Seven identical double gears reduce the speed of the three small motors in a toy puppy: 700,000 a year.

- Each stage from one of these gears to the next must reduce 3:1.
- All teeth are module 0.5, 20°. Pinions of ten teeth or fewer have a profile shift of 0.3.
- Centre distances: 9.93 mm to a 9-tooth motor pinion that drives it, 10.18 mm to the next gear of this kind, 8.93 mm to a 25-tooth idler and 12.68 mm to a 40-tooth wheel that it drives.
- The idler is 2.5 mm wide and the 40-tooth wheel 3 mm. Along the pin, all that the small gear drives lies between 0.6 and 4 mm from the large gear.
- It runs free on a fixed steel pin, 1.5 mm across, with 7.3 mm between the bosses at its ends.
- Fastest: about 3,750 rpm, with the motor unloaded. Heaviest: 20 N at the teeth that drive the 40-tooth wheel, when an overload clutch slips.
- Greased once, for life.

The centre distances settle the teeth. At 9.93 mm from a 9-tooth pinion, the large gear has 30; at 8.93 mm from a 25-tooth idler, the small one has 10. That gives the 3:1.

Acetal runs on a greased steel pin without a bush, and at 700,000 a year it is injection moulded complete, with no cutting.

The large gear is 2.5 mm wide. The small one stands 4.5 mm above it, more than its widest mate, so small differences in height don't cost tooth width. The total of 7 mm leaves 0.3 mm of end play.

The worst load is 20 N over 3 mm: 20 / (3 × 0.5 × 0.27) = 49 MPa, against about 65 for acetal, and only while the clutch slips. The profile shift thickens the small teeth at the root. But the 0.27 counts on rounded roots: sharp ones leave about 0.22, so 20 / (3 × 0.5 × 0.22) = 61 MPa, and a notch besides, which acetal takes badly. So the roots of both gears have a radius of 0.15 mm; the mates' tips stop 0.155 mm above the roots, clear of it. The bore is 1.6 mm, which leaves 1.2 mm of material under them. The gate sits on the end face of the small gear, away from the flanks. That face runs against a boss, and on a plain face the gate's stub would stand in the 0.3 mm of end play. So the face has a dimple for it, 0.8 mm across and 0.3 mm deep, 1.6 mm from the axis and in line with a tooth. Its floor is 4.2 mm from the large gear, beyond the 4 mm within which the teeth carry load.

The part in CadQuery (millimetres):

```python
"""Compound gear."""

import math
import cadquery as cq

MODULE = 0.5
SHIFT = 0.3
PINION = 10
WHEEL = 30
FACE = 2.5
PINION_FACE = 4.5
PIN_D = 1.5
GEAR_PLAY = 0.1
ROOT_RADIUS = 0.15
GATE_AT, GATE_D, GATE_DEPTH = 1.6, 0.8, 0.3  # the dimple for the gate's stub; its place is from the axis


def polar(at, r, angle):
    return at[0] + r * math.cos(math.radians(angle)), at[1] + r * math.sin(math.radians(angle))


def teeth(number, module=MODULE):
    """Involute spur gear, a tooth on +x."""
    shift, pressure = SHIFT * (number <= PINION), math.radians(20)
    pitch = module * number / 2
    base, root, tip = pitch * math.cos(pressure), pitch - module * (1.25 - shift), pitch + module * (1 + shift)
    involute = lambda angle: math.tan(angle) - angle
    half = lambda r: math.degrees((math.pi / 2 + 2 * shift * math.tan(pressure) - 0.05) / number + involute(pressure) - involute(math.acos(min(base / r, 1))))
    profile = cq.Workplane("XY").moveTo(*polar((0, 0), root, -half(root)))
    for k in range(number):
        mid, radii = 360 * k / number, (root, (max(root, base) + tip) / 2, tip)
        up, down = [polar((0, 0), r, mid - half(r)) for r in radii], [polar((0, 0), r, mid + half(r)) for r in radii[::-1]]
        profile = (
            profile.threePointArc(up[1], up[2])
            .lineTo(*down[0])
            .threePointArc(down[1], down[2])
            .lineTo(*polar((0, 0), root, mid + 360 / number - half(root)))
        )
    face = cq.Face.makeFromWires(profile.close().val())
    face = face.fillet2D(ROOT_RADIUS, [v for v in face.Vertices() if math.hypot(v.X, v.Y) < root + 0.001])
    return cq.Workplane("XY").add(face)


gear = (
    teeth(WHEEL).extrude(FACE)
    .union(teeth(PINION).extrude(FACE + PINION_FACE))
    .faces(">Z").workplane(origin=(0, 0, 0))
    .hole(PIN_D + GEAR_PLAY)
    .moveTo(GATE_AT, 0)  # in line with a tooth
    .circle(GATE_D / 2)
    .cutBlind(-GATE_DEPTH)
)

result = gear
```
